This top housing of an outdoor lantern, 200,000 a year, carries its hanger (8 N upward), covers the control board and serves as a foot when the lantern is turned over. From its rim (z = 0), which seals on a 53 x 1.5 mm O-ring, four posts at radius 20 (±35°, ±145°) rise to z = 5 for 2.2 mm screws from above, and the board's top lies at z = 3.7 with screws at (0, -11) and (-5.2, 5.6). Two rubber keys with 8.7 mm square necks sit at the front (-y), x = ±6.6, z = 8.5; a micro-USB socket faces -x, its mouth at x = -25.4, z = 5.1, for plug grips of 10.6 x 8.5 mm, with a rubber flap's stem at y = 7; and a half-ring handle, 30 mm inside, 50 mm outside and 7 mm thick, turns on 2 mm pins along x at z = 13.5, from upright to flat at the back.

Standing in the sun, it is moulded in ASA with 1.8 mm walls, as a cone from 28.3 to 24.7 mm in radius and 17 mm high. At the back a step 7.2 mm deep takes the folded handle, so the top is a flat foot. The step's front wall stops the handle upright. The island inside it is 14.4 mm in radius, 0.6 mm less than the handle, so that the handle swings past its edge.

The pins press into thick pads in the island. Webs tie the four screw wells to the wall, and each well has a wider mouth for a sealing plug.

Each key window is 9.2 mm square outside and 8.2 mm behind, so the rubber neck is squeezed 0.25 mm a side. A flat 1.2 mm in front of the socket lets the plug's grip come close enough. Windows, port and pin seats lie along three slide directions.

CAD program (CadQuery, mm):

```python
"""Cap."""

from math import atan2, cos, degrees, radians, sin, tan
import cadquery as cq

WALL = 1.8
DRAFT = tan(radians(1))
PILOT_D = 1.75
CLEAR_D = 2.5
BOSS_D = 4.6
PIN_D = 2
CAP_H = 17
CAP_R = 28.3
CAP_TOP_R = 24.7
KEY_W, KEY_X, KEY_Z, KEY_CORNER = 9.2, 6.6, 8.5, 1.8
THROAT_W = 8.2
THROAT_T = 1
PORT_X = -26.6
PORT_Z = 5.1
PORT_SILL_Z = 0.7
PORT_W, PORT_H, USB_X, STEM_Y, STEM_D = 8.8, 3.7, -25.4, 7, 2.2  # a USB micro-B socket, its mouth 1.2 behind the flat
CONTROL_Z = 3.7
WELL_Z, WELL_FLOOR, WELL_D, PLUG_D, PLUG_T = 5, 1.3, 4.6, 5.8, 1.5
HANDLE_IN_R = 15
HANDLE_T = 7
PIVOT_Z, STEP_Z, ISLAND_R = CAP_H - HANDLE_T / 2, CAP_H - HANDLE_T - 0.2, HANDLE_IN_R - 0.6  # the handle swings clear of the island's top edge
HANDLE_PIN_L = 12
EYE_L = 5
SEAT_L = HANDLE_PIN_L - EYE_L


def polar(r, angle):
    return r * cos(radians(angle)), r * sin(radians(angle))


CAP_SCREWS = [polar(20, a) for a in (35, 145, -145, -35)]
CONTROL_SCREWS = [(0, -11), (-5.2, 5.6)]


def turned(*outline):
    """An outline of (r, z) corners turned about Z."""
    return cq.Workplane("XZ").polyline(outline).close().revolve(360, (0, 0, 0), (0, 1, 0))


def drafted(d, tip, root):
    """A boss or core pin of diameter d at its tip, which grows toward its root."""
    return turned((0, tip), (d / 2, tip), (d / 2 + abs(root - tip) * DRAFT, root), (0, root))


def drafted_block(length, width, tip):
    """A block of length x width at the cap's top, which narrows down to its tip."""
    height = CAP_H - tip
    shrink = 2 * height * DRAFT
    return (
        cq.Workplane("XY", origin=(0, 0, tip))
        .rect(length - shrink, width - shrink)
        .workplane(offset=height)
        .rect(length, width)
        .loft(ruled=True)
    )


def cap_r(z):
    return CAP_R + (CAP_TOP_R - CAP_R) * z / CAP_H


def cap_cone(offset=0):
    """The cap's outer cone, moved out by offset."""
    return turned((0, 0), (CAP_R + offset, 0), (CAP_TOP_R + offset, CAP_H), (0, CAP_H))


def cap_step(grown=0):
    """The step at the back of the cap into which the handle folds."""
    floor, lean = STEP_Z - grown, (CAP_H - STEP_Z + grown) * DRAFT
    front = -HANDLE_T / 2 - 0.05 - grown
    island = turned((0, floor), (ISLAND_R - grown, floor), (ISLAND_R - grown - lean, CAP_H), (0, CAP_H))
    return (
        cq.Workplane("YZ")
        .polyline([(front, floor), (40, floor), (40, CAP_H), (front - lean, CAP_H)])
        .close()
        .extrude(40, both=True)
        .cut(island)
    )


room = turned((0, 0), (CAP_R - WALL, 0), (cap_r(CAP_H - WALL) - WALL, CAP_H - WALL), (0, CAP_H - WALL))
room = room.cut(cap_step(WALL))
for x, y in CAP_SCREWS:  # screw wells
    room = room.cut(drafted(WELL_D + 2.4, WELL_Z, CAP_H).translate((x, y, 0)))
# webs from the wells to the wall, and pads round the pin seats
for x, y in CAP_SCREWS:
    web = drafted_block(5, 3, WELL_Z + 0.5).rotate((0, 0, 0), (0, 0, 1), degrees(atan2(y, x)))
    room = room.cut(web.translate((1.2 * x, 1.2 * y, 0)))
pad_x = ISLAND_R - (SEAT_L + 1.4) / 2
for x in (-pad_x, pad_x):
    room = room.cut(drafted_block(SEAT_L + 1.4, 4.6, PIVOT_Z - 2.3).translate((x, 0, 0)))
# screw bosses with their pilot holes
pilot_end = CAP_H - WALL
post = drafted(BOSS_D, CONTROL_Z, CAP_H)
pilot = turned(
    (0, CONTROL_Z),
    (PILOT_D / 2, CONTROL_Z),
    (PILOT_D / 2 - 0.6 * DRAFT * (pilot_end - CONTROL_Z), pilot_end),
    (0, pilot_end),
)
for x, y in CONTROL_SCREWS:
    room = room.cut(post.translate((x, y, 0))).union(pilot.translate((x, y, 0)))
# keeps the wall behind the port's flat
port_wall = (
    cq.Workplane("XZ")
    .polyline([(PORT_X + 1.05, 0), (PORT_X + 1.2, KEY_Z), (-CAP_R, KEY_Z), (-CAP_R, 0)])
    .close()
    .extrude(10, both=True)
)
room = room.cut(port_wall)


def windows(width, corner, floor):
    """The two key windows, from the cap's cone moved by floor outward."""
    return (
        cq.Workplane("XZ", origin=(0, -10, 0))
        .pushPoints([(-KEY_X, KEY_Z), (KEY_X, KEY_Z)])
        .rect(width, width)
        .extrude(20)
        .edges("|Y")
        .fillet(corner)
        .cut(cap_cone(floor))
    )


cap = cap_cone().faces(">Z").edges().fillet(0.6)
# the flat for the grip of a USB plug (10.6 x 8.5)
cap = cap.cut(
    cq.Workplane("XY", origin=(PORT_X - 5, 0, PORT_SILL_Z)).box(5, 30, CAP_H, centered=(False, True, False))
)
cap = cap.cut(cap_step()).cut(room)
cap = cap.cut(windows(KEY_W, KEY_CORNER, THROAT_T - WALL))
cap = cap.cut(windows(THROAT_W, KEY_CORNER - 0.5, -WALL - 1))

for x, y in CAP_SCREWS:
    top = STEP_Z if y > 0 else CAP_H
    for d, tip in ((CLEAR_D, WELL_Z), (WELL_D, WELL_Z + WELL_FLOOR), (PLUG_D - 0.6, top - PLUG_T)):
        cap = cap.cut(drafted(d, tip, top).translate((x, y, 0)))

port = (
    cq.Workplane("YZ", origin=(USB_X + 2, 0, PORT_Z))
    .rect(PORT_W, PORT_H)
    .extrude(-8)
    .edges("|X")
    .fillet(0.6)
)
stem = cq.Workplane("YZ", origin=(USB_X + 2, STEM_Y, PORT_Z + 0.3)).circle(STEM_D / 2).extrude(-8)
cap = cap.cut(port).cut(stem)

for x in (-ISLAND_R, ISLAND_R):
    cap = cap.cut(cq.Workplane("YZ", origin=(x, 0, PIVOT_Z)).circle(PIN_D / 2).extrude(SEAT_L, both=True))

result = cap
```
